In a small quadcopter, a soft-skinned lithium cell of 8.5 g lies between a fixed roof and a hinged door below it. The cell must not rattle when the craft rolls over or lands. Design the piece that takes up the slack.

Taking the door's inner floor as datum, the cell's flat underside, 32 × 20 mm, is 2.7 mm up. Two ribs run lengthwise on the door, 5.6 mm apart between faces and 2.2 mm high, and the floor between them is flat for about 23 mm. The piece stays on the door when that is opened. Push the cell up with 1.5 to 3 N, spread out so that it doesn't dent the pouch. Each craft has one, so we need 100,000 a year. It works indoors and dry.

A small force over a soft pouch suggests foam rather than a spring. I use soft open-cell polyurethane with an adhesive back, which keeps it on the door.

The pad is 22 × 5 mm, so it has 0.3 mm to each rib and fits the flat floor. It is 4 mm thick and is squeezed to 2.7 mm, or by about a third. This foam presses with about 20 kPa there, and on 107 mm² that gives 2.1 N, some 25 times the cell's weight. A 3 mm pad would be squeezed by only a tenth and would push far less.

A steel-rule die cuts the outline from sheet; corners of 2 mm radius keep it plain.

The model, in FreeCAD:

```python
"""Cell pad. Soft open-cell polyurethane, 20 kPa at its squeeze of 30%: keeps the cell against the bay's roof with 2 N."""

import FreeCAD as App
import Part
from FreeCAD import Vector

CELL_PAD, CELL_PAD_R = (22, 5, 4), 2  # between the door's ribs

length, width, height = CELL_PAD
pad = Part.makeBox(length, width, height, Vector(-length / 2, -width / 2, 0))
upright = [e for e in pad.Edges if abs(e.tangentAt(e.FirstParameter).z) > 0.99]
pad = pad.makeFillet(CELL_PAD_R, upright)

result = pad
Part.show(result)
```
